Upper body half of a robot vacuum cleaner, 60,000 a year. Datum: body axis, floor z 0, front −y, mm.
- Tub: rim z 58, radius 160 behind y 18. Eight drilled towers end at z 50: (±61, −118.5), (±65.5, −35), (±143, 28), (±115, 86.5).
- Glass: 293 across, underside z 73; 20 °C swings.
- Bumper ahead of y 14: inner lip radius 150, moves 3 rearward. Its sensors' leads pass inward at 0°, ±27.5° and ±55° from straight ahead, z 45 to 58.
- Bin: slides out rearward, top z 66, 230 wide at the rear wall; runners out to x ±103.3, y 56.5 to 92.6, z 58 to 60. Its sprung hook, 26 wide, reaches z 69.3; rear face y 143.1.
- Camera dish: 59 across at (0, −15).
- Buttons: 18 across, at (±13.5, −90), with a flange 20.4 across, underside z 71.65; travel 0.3; board's top z 66.
- Bin contacts: top z 67.5, screwed at (46, 40) and (74, 40), each with a 1.8 peg hole 5 behind its screw.
- Wheel arms stop at (±122.5, 0, 49.7); spring posts, 3.4 across, end at (±128.2, 27, 67).
- Speaker: top z 57, radius 154, 26.5° behind +x.
- Lifted by its rim: 27 N.

The shell joins many neighbours at different heights, so one ABS moulding carries them all. A 3 mm plate lies under the glass, with ribs 3 mm deep below it and a 2.5 mm rim behind.

Eight posts reach down to the towers and take screws from below, so none shows on top.

The glass is bonded in a ring channel only, 10 mm wide and 0.6 mm deep at radius 135. ABS outgrows glass there by about 0.19 mm over 20 °C, which an elastic bond of that depth can follow.

Ahead of y 18 the rim is cut back to about radius 147, clear of the bumper's lip. A thin skirt hangs behind the bumper, down to z 41 in front.

Over the bin, the ribs stop at z 66.6, which leaves 0.6 mm. One cross rib stands just behind the hook and overlaps it by 2.7 mm, so it holds the bin in. Smaller ribs and posts stop the wheel arms, steady the spring posts, hold the speaker down and carry button board and contacts.

The speaker's finger and the eight posts to the towers start at z 72.6, inside the rim and plate. The sloping rim's underside rises to z 72.1 over the finger, so from z 70.8 only the outer 1.5 mm of its 4.8 mm root would join the rim, and the wedge left open above the rest would be an undercut up to 1.3 mm high, which the mould can't form. The posts at (±143, 28) would leave a 0.3 mm step in the same way if they started at z 71.

The part in CadQuery (millimetres):

```python
"""Top shell."""

import math
import cadquery as cq

SIDES = (1, -1)
WALL = 2.5
TOP_WALL = 3.0
GEAR_WALL = 2.0
RIB = 1.5
DRAFT = 0.6
TAPER = 1
BOSS_D = 5.2
PILOT = 1.75
BIG_BOSS_D = 6.4
BIG_PILOT = 2.3
WALL_FILLET = 1.2
THIN_FILLET = 0.8
SEAM = 58
DECK = 70
HEIGHT = 76
GLASS_Z = DECK + TOP_WALL
REAR_R, REAR_Y = 160, 18
GLASS_R, RIM_TOP, RIM_EDGE = 146.5, 75.7, 71.5
BOND_R, BOND_W, BOND_T = 135, 10, 0.6  # the channel under the glass for its elastic bond
BAY = [(99.6, 49.5), (101.6, 92.6), (128, 128.3)]
TOWERS = [(s * x, y) for x, y in ((61, -118.5), (65.5, -35), (143, 28), (115, 86.5)) for s in SIDES]
TOWER_TOP = 50
PANEL_ANGLE = 26.5
PANEL_Z = 43
SPEAKER_D, SPEAKER_T, SPEAKER_R = 28, 5, 156.5
DISH_AT = (0, -15)
DISH_D = 58
BUTTON_Y = -90
BUTTON_X = 13.5
BUTTON_D = 18
KEY_BOARD_Z = 65
KEY_SCREW_X = 28
KEY_TRAVEL = 0.3
SKIRT_Z = 41
KEY_BOARD_T = 1
FLANGE_Z = GLASS_Z - 1.35
KEY_OVERTRAVEL = 0.3
BUMPER_C = (0, 3)
EYE_PITCH = 27.5
EYE_ANGLES = [k * EYE_PITCH for k in range(-2, 3)]
WHEEL_R = 34
AXLE = (0, WHEEL_R)
CASE_JOINT = 129.7
WHEEL_MOTOR = (24.4, 30.8, 8.5)
WHEEL_STAGES = [(0.5, 12, 28), (0.5, 12, 38), (0.6, 12, 42), (0.8, 12, 32)]  # module, pinion, wheel: 69 to 1
SHIFT = 0.3
SPRING_X = 128.2
SPRING_POST_Y = 27
BIN_TOP = 66
RUNNER_X = 103.3
LATCH_X = 19
LATCH_FRONT = 136.4
HOOK_T = 7
CONTACT_X = (46, 74)
LEAF_Y = 40
LEAF_Z = 67.5


def lean(height, angle=DRAFT):
    return height * math.tan(math.radians(angle))


def group(shapes):
    """Several bodies on one workplane, to be joined or cut together."""
    return cq.Workplane().newObject([s for shape in shapes for s in shape.vals()])


def rod(d, at, z0, z1, draft=0):
    length = abs(z1 - z0)
    base, way = cq.Vector(*at, z0), cq.Vector(0, 0, z1 - z0)
    if draft:
        return cq.Workplane(obj=cq.Solid.makeCone(d / 2, d / 2 - lean(length, draft), length, base, way))
    return cq.Workplane(obj=cq.Solid.makeCylinder(d / 2, length, base, way))


def post(d, at, z0, z1):
    """A drafted round that is d across at its tip, z1."""
    return rod(d + 2 * lean(abs(z1 - z0), TAPER), at, z0, z1, TAPER)


def wall(at, length, width, z0, z1, turn=0):
    """A drafted rib that is length by width at its tip, z1."""
    grow = 2 * lean(abs(z1 - z0))
    return (
        cq.Workplane(origin=(*at, z0))
        .transformed(rotate=(0, 0, turn))
        .rect(length + grow, width + grow)
        .extrude(z1 - z0, taper=DRAFT)
    )


def rect_wall(x0, y0, x1, y1, z0, z1):
    return wall(((x0 + x1) / 2, (y0 + y1) / 2), abs(x1 - x0), abs(y1 - y0), z0, z1)


def strip(a, b, width, z0, z1):
    dx, dy = b[0] - a[0], b[1] - a[1]
    middle = ((a[0] + b[0]) / 2, (a[1] + b[1]) / 2)
    return wall(middle, math.hypot(dx, dy), width, z0, z1, math.degrees(math.atan2(dy, dx)))


def turned(*profile, start=0, arc=360):
    """A profile of (radius, z) corners revolved about the Z axis; a third number rounds that corner."""
    wire = cq.Wire.makePolygon([cq.Vector(c[0], c[1], 0) for c in profile], close=True)
    for corner in (c for c in profile if len(c) > 2 and c[2]):
        point = cq.Vector(corner[0], corner[1], 0)
        vertex = min(wire.Vertices(), key=lambda v: (v.Center() - point).Length)
        wire = wire.fillet2D(corner[2], [vertex])
    wire = wire.rotate(cq.Vector(0, 0, 0), cq.Vector(1, 0, 0), 90)
    return (
        cq.Workplane("XZ")
        .newObject([wire])
        .toPending()
        .revolve(arc, (0, 0, 0), (0, 1, 0))
        .rotate((0, 0, 0), (0, 0, 1), start)
    )


def tip_radius(module, teeth, shift):
    return module * (teeth / 2 + 1 + shift)


CASE_RADII = [WHEEL_MOTOR[2] + 5.2] + [tip_radius(m, z, -SHIFT) + 0.45 + GEAR_WALL for m, _, z in WHEEL_STAGES]


def shell_body(inset):
    """The top shell's outside, or with an inset the room under its rim."""
    foot, edge = SEAM - inset, REAR_R - inset
    rim = [
        (edge, foot),
        (edge - 0.2, RIM_EDGE - 0.7 * inset, inset and WALL_FILLET),
        (GLASS_R + 2.6, RIM_TOP - inset * 1.07, inset and THIN_FILLET),
    ]
    if inset:
        bed = [(GLASS_R + 2.4, DECK), (0, DECK)]
    else:
        bed = [(GLASS_R + 0.6, RIM_TOP), (GLASS_R + 0.5, GLASS_Z), (0, GLASS_Z)]
    return turned((0, foot), *rim, *bed, start=-90)


clear = BIN_TOP + 0.6
root = GLASS_Z - 0.4  # the towers' posts and the speaker's finger start here, inside plate and sloping rim, so that no undercut is left above them

shell = shell_body(0).cut(shell_body(WALL))
front_top = (
    cq.Workplane()
    .box(400, 200 + REAR_Y, HEIGHT + 1 - GLASS_Z, centered=(True, False, False))
    .translate((0, -200, GLASS_Z))
)
front_rim = (
    cq.Workplane(origin=(0, (REAR_Y - 200) / 2, HEIGHT + 1))
    .rect(400, 200 + REAR_Y)
    .extrude(SEAM - HEIGHT - 2, taper=DRAFT)
    .cut(rod(2 * GLASS_R + 0.4, (0, 0), SEAM + 4, HEIGHT + 2, 1))
)
shell = shell.cut(front_top).cut(front_rim)

# a skirt behind the bumper, deeper in front, where it is notched for the sensors' leads
skirt = turned(
    (GLASS_R - 2.1, SKIRT_Z),
    (GLASS_R - 0.4, SKIRT_Z),
    (GLASS_R - 0.05, DECK + 0.5),
    (GLASS_R - 5, DECK + 0.5),
    (GLASS_R - 5, DECK),
    (GLASS_R - 2.45, DECK, WALL_FILLET),
    start=-90 - 96,
    arc=2 * 96,
)
notch = (
    cq.Workplane("XZ")
    .polyline([(-8, SKIRT_Z - 1), (8, SKIRT_Z - 1), (7, SEAM + 3), (-7, SEAM + 3)])
    .close()
    .extrude(10, both=True)
    .translate((BUMPER_C[0], BUMPER_C[1] - GLASS_R, 0))
)
notches = [notch.rotate((*BUMPER_C, 0), (*BUMPER_C, 1), a) for a in EYE_ANGLES]
sides = (
    cq.Workplane("YZ")
    .polyline([(-62, SKIRT_Z - 1), (REAR_Y, SKIRT_Z - 1), (REAR_Y, DECK - 3), (-60, DECK - 3)])
    .close()
    .extrude(200, both=True)
)
shell = shell.union(skirt.cut(group([*notches, sides])))

bay = (
    cq.Workplane(origin=(0, 0, SEAM - 1))
    .polyline([*BAY, (BAY[2][0], 190), (-BAY[2][0], 190), *((-x, y) for x, y in BAY[::-1])])
    .close()
    .offset2D(0.3, "intersection")
    .extrude(clear - SEAM + 1, taper=DRAFT)
)
shell = shell.cut(bay)

# ribs that guide the bin, its catch, and stiffeners
ribs = [rect_wall(s * (RUNNER_X + 0.5), BAY[0][1] - 2, s * (RUNNER_X + 1.7), BAY[1][1] + 1, DECK + 1, SEAM + 0.2) for s in SIDES]
ribs += [rect_wall(-RUNNER_X - 1, BAY[0][1] - 1.9, CONTACT_X[0] - 10, BAY[0][1] - 0.6, DECK + 1, SEAM + 0.2)]
ribs += [rect_wall(x - 0.6, BAY[0][1] - 1, x + 0.6, math.sqrt(GLASS_R ** 2 - x * x), DECK + 1, clear) for x in (-92, -60, -28, 28, 92)]
ribs += [rect_wall(-LATCH_X, LATCH_FRONT + HOOK_T - 0.15, LATCH_X, LATCH_FRONT + HOOK_T + 1.8, DECK + 1, clear)]
grid = [
    (TOWERS[0], TOWERS[1]),
    (TOWERS[0], TOWERS[2]),
    (TOWERS[1], TOWERS[3]),
    ((-130, -64), (130, -64)),
    ((-120, 26), (120, 26)),
    *(((s * x, -64), (s * x, 26)) for s in SIDES for x in (52, 90)),
]
ribs += [strip(a, b, RIB, DECK + 1, DECK - 3) for a, b in grid]

# stops for the wheel arms, sockets over the spring posts, and the finger that holds the speaker down
ribs += [
    wall((s * (CASE_JOINT - 7.2), AXLE[0]), *size, DECK + 1, AXLE[1] + CASE_RADII[4] - lean(5.7))
    for s in SIDES
    for size in ((3, RIB), (RIB, 10))
]
ribs += [post(7, (s * SPRING_X, SPRING_POST_Y), DECK + 1, DECK - 5.5) for s in SIDES]
ribs += [
    rect_wall(SPEAKER_R - SPEAKER_T, -0.6, SPEAKER_R - 0.5, 0.6, root, PANEL_Z + SPEAKER_D / 2 + 0.1)
    .rotate((0, 0, 0), (0, 0, 1), PANEL_ANGLE)
]
small = [((s * KEY_SCREW_X, BUTTON_Y), KEY_BOARD_Z + KEY_BOARD_T) for s in SIDES] + [((x, LEAF_Y), LEAF_Z) for x in CONTACT_X]
towers = [post(BIG_BOSS_D, at, root, TOWER_TOP) for at in TOWERS]
bosses = [post(BOSS_D, at, DECK + 1, z) for at, z in small]
shell = shell.union(group(ribs + towers + bosses))
pins = [
    post(1.6, (x, LEAF_Y + 5), DECK + 1, LEAF_Z - 1.2).union(post(3.4, (x, LEAF_Y + 5), DECK + 1, LEAF_Z))
    for x in CONTACT_X
]
shell = shell.union(group(pins))

pilots = [rod(BIG_PILOT + 0.15, at, TOWER_TOP, DECK, TAPER) for at in TOWERS]
pilots += [rod(PILOT + 0.1, at, z, GLASS_Z - 0.7, TAPER) for at, z in small]
shell = shell.cut(group(pilots))
shell = shell.cut(group([rod(3.8, (s * SPRING_X, SPRING_POST_Y), DECK - 6, DECK, TAPER) for s in SIDES]))
shell = shell.cut(rod(DISH_D + 6, DISH_AT, DECK - 1, GLASS_Z + 1))

# the glass is bonded with neutral-cure silicone in this channel only, so that the shell can grow under it
inner, outer = BOND_R - BOND_W / 2, BOND_R + BOND_W / 2
shell = shell.cut(
    turned(
        (inner, GLASS_Z - BOND_T),
        (outer, GLASS_Z - BOND_T),
        (outer + 2 * BOND_T, GLASS_Z + BOND_T),
        (inner - 2 * BOND_T, GLASS_Z + BOND_T),
        start=-90,
    )
)
for s in SIDES:
    at = (s * BUTTON_X, BUTTON_Y)
    shell = shell.cut(rod(BUTTON_D + 3.8, at, FLANGE_Z - KEY_TRAVEL - KEY_OVERTRAVEL, GLASS_Z + 1))
    shell = shell.cut(rod(BUTTON_D - 3, at, DECK - 1, GLASS_Z))

result = shell
```
